The closed left end of a toy robot's round housing needs a cover for looks. It carries no load beyond handling and is fitted once, by a child's hand, without tools. Take the housing's axis and end face as datum, outward positive. The face is 34.8 mm across with a recess 32.4 mm wide and 1.5 mm deep. From the recess floor a rounded box, 15 × 26.5 mm, rises to 3.65 mm; its corners lie 14.45 mm from the axis. Two sockets, each 3.4 mm deep, grip 2.4 mm pegs. One is flush with the face at 17.8 mm radius, up and to the rear at 43° above horizontal, in a boss 5.7 mm across that stands 1.25 mm into the recess. The other is in the recess floor, 11.5 mm straight to the rear. Legs swing past 9 mm outside the face. Fits vary by 0.1 mm; 50,000 kits a year, one in each.

The box sets the form. It needs a room 14.55 mm in radius and 3.8 mm deep, which clears its corners by 0.1 mm and its top by 0.15 mm. Around that I draw a crowned disc of 17.4 mm radius, with a roof 1.1 mm thick, moulded in ABS and parted at its seat so that it needs no slide.

A lip 1.3 mm deep, with a gap for the outer socket's boss, guides it into the recess with 0.15 mm of play all round. Two 2.4 mm pegs centre it, hold it and stop it turning. One stands under an ear that reaches out to 22.4 mm and covers the outer socket. The other sits on a 3.2 mm post that comes down beside the box to just above the recess floor. Both pegs have long lead-ins, so that fingers can find the sockets, and both stop short of the socket floors, so the disc seats on its rim.

The hub rises to 6.5 mm, well inside the 9 mm. The rib, hub slot and curved opening are styling.

CAD program (build123d, mm):

```python
"""Left disc, from the housing's axis and end face: X forward, Y up. It is mirrored at the end, so that its outside points to -Z."""

import math
from build123d import *

DRAFT, FINE_DRAFT = 1.0, 0.6
LEAD = 0.3                      # lead-in chamfer
LAND = 2.8                      # the straight part of a seat that grips
WELL_D = 4.9
PEG_D = 2.4
SIDE_Z = 21.5
DRUM = (-19.5, -25.2)
DRUM_Z = 23
REAR_SCREW = (-31, -25.2)
LID_SCREW_R, LID_SCREW_ANGLE, LID_BOSS_D = 17.8, 137, 5.8
DISC_R, DISC_T, DISC_CROWN_R, DISC_TOP, DISC_ROOM_R, DISC_ROOM_Z = 17.4, 2, 15.6, 4.9, 14.55, 3.8
DISC_LIP_R, DISC_LIP_H = 16.05, 1.3
DISC_EAR_W = 7.8
DISC_EAR_ROOT_W = 12
DISC_EAR_R = 22.4
DISC_HUB_R, DISC_HUB_Z, DISC_RIB_ANGLE, DISC_RIB_W = 3.4, 6.5, 205, 3
DISC_SLOT_R, DISC_SLOT_W, DISC_SLOT_ANGLES = 9, 2.6, (0, 62)


def polar(origin, radius, angle):
    """The point at a radius and angle from origin."""
    return origin[0] + radius * math.cos(math.radians(angle)), origin[1] + radius * math.sin(math.radians(angle))


def drafted(sketch, z0, z1, mode=Mode.ADD, angle=DRAFT):
    """Extrudes a sketch from z0 to z1, its sides leaning in toward z1."""
    way = Vector(0, 0, z1 - z0)
    prisms = [Solid.extrude(face.moved(Pos(0, 0, z0)), way) for face in sketch.faces()]
    neutral = Plane((0, 0, z0), z_dir=way)
    add([p.draft([f for f in p.faces() if abs(f.normal_at().Z) < 0.5], neutral, angle) for p in prisms], mode=mode)


def taper(length, angle=FINE_DRAFT):
    """What draft takes off a diameter over a length."""
    return 2 * abs(length) * math.tan(math.radians(angle))


def boss(at, d, z0, z1, mode=Mode.ADD, angle=DRAFT, lead=0):
    """A drafted round boss, d across at z0, with a lead-in at its tip; or (subtracted) a recess with one at its mouth z0."""
    frame, length = Plane((*at, z0), z_dir=(0, 0, z1 - z0)), abs(z1 - z0)
    if lead and mode == Mode.ADD:
        length -= lead
        tip = d - taper(length, angle)
        add(Solid.make_cone(tip / 2, tip / 2 - lead / 2, lead, frame.offset(length)))
    elif lead:
        add(Solid.make_cone(d / 2 + lead / 2, (d - taper(lead, angle)) / 2, lead, frame), mode=mode)
    add(Solid.make_cone(d / 2, (d - taper(length, angle)) / 2, length, frame) if angle else Solid.make_cylinder(d / 2, length, frame), mode=mode)


def pin(at, d, z0, z1, mode=Mode.ADD, lead=0):
    """A straight pin or hole."""
    boss(at, d, z0, z1, mode, 0, lead)


def slot(a, b, width, z0, z1, mode=Mode.ADD, angle=DRAFT):
    """A drafted rib or groove with round ends centred on a and b."""
    with BuildSketch() as outline:
        SlotCenterPoint(((a[0] + b[0]) / 2, (a[1] + b[1]) / 2), b, width)
    drafted(outline.sketch, z0, z1, mode, angle)


def side_disc():
    """The disc without its pegs, drawn with its outside toward +Z."""
    ear = Rot(0, 0, LID_SCREW_ANGLE)
    with BuildPart() as disc:
        with BuildSketch(Plane.XZ):
            Polygon((0, 0), (DISC_R, 0), (DISC_R - 0.05, DISC_T - 0.4), (DISC_R - 0.45, DISC_T), (DISC_CROWN_R, DISC_T),
                    (DISC_CROWN_R - 0.05, DISC_TOP - 0.6), (DISC_CROWN_R - 0.65, DISC_TOP), (0, DISC_TOP), align=None)
        revolve(axis=Axis.Z)
        with BuildSketch(mode=Mode.PRIVATE) as lug:
            with Locations(ear):
                Polygon((DISC_ROOM_R - 1.5, -DISC_EAR_ROOT_W / 2), (DISC_EAR_R, -DISC_EAR_W / 2), (DISC_EAR_R, DISC_EAR_W / 2), (DISC_ROOM_R - 1.5, DISC_EAR_ROOT_W / 2), align=None)
            fillet(lug.vertices(), 1.5)
        drafted(lug.sketch, 0, DISC_TOP)
        boss((0, 0), 2 * DISC_HUB_R + 1.2, DISC_TOP, DISC_TOP + 0.5)
        boss((0, 0), 2 * DISC_HUB_R, DISC_TOP, DISC_HUB_Z)
        across = LID_SCREW_ANGLE + 90
        slot(polar((0, 0), 2.4, across), polar((0, 0), -2.4, across), 1.4, DISC_HUB_Z, DISC_HUB_Z - 1, Mode.SUBTRACT)
        with BuildSketch(Plane.XZ.rotated((0, 0, DISC_RIB_ANGLE))):
            Polygon((DISC_HUB_R + 0.2, DISC_TOP - 0.5), (DISC_ROOM_R + 0.3, DISC_TOP - 0.5), (DISC_ROOM_R + 0.3, DISC_T - 0.2), (DISC_R - 0.6, DISC_T - 0.2),
                    (DISC_CROWN_R - 0.5, DISC_TOP + 0.8), (DISC_HUB_R + 2, DISC_TOP + 0.8), align=None)
        extrude(amount=DISC_RIB_W / 2, both=True)
        boss((0, 0), 2 * DISC_ROOM_R, 0, DISC_ROOM_Z, Mode.SUBTRACT)
        with BuildSketch() as arc:
            with BuildLine() as line:
                CenterArc((0, 0), DISC_SLOT_R, *DISC_SLOT_ANGLES)
            SlotArc(line.wire(), DISC_SLOT_W)
        drafted(arc.sketch, DISC_TOP, DISC_ROOM_Z, Mode.SUBTRACT)
        with BuildSketch() as lip:
            Circle(DISC_LIP_R)
            Circle(DISC_LIP_R - 1.1, mode=Mode.SUBTRACT)
            with Locations(ear * Pos(LID_SCREW_R, 0)):
                Rectangle(10, LID_BOSS_D + 1, mode=Mode.SUBTRACT)
        drafted(lip.sketch, 0, -DISC_LIP_H)
    return disc.part


blank, ear = side_disc(), polar((0, 0), LID_SCREW_R, LID_SCREW_ANGLE)
rear = (REAR_SCREW[0] - DRUM[0], REAR_SCREW[1] - DRUM[1])
with BuildPart() as disc:
    add(blank)
    boss(ear, WELL_D - 0.9, DISC_TOP, DISC_T, Mode.SUBTRACT)
    pin(ear, PEG_D, 0, -LAND - LEAD, lead=2 * LEAD)
    boss(rear, 3.2, DISC_ROOM_Z, SIDE_Z - DRUM_Z + 0.1)
    pin(rear, PEG_D, SIDE_Z - DRUM_Z + 0.1, SIDE_Z - DRUM_Z - 3, lead=2 * LEAD)
    mirror(about=Plane.XY, mode=Mode.REPLACE)

result = disc.part
```
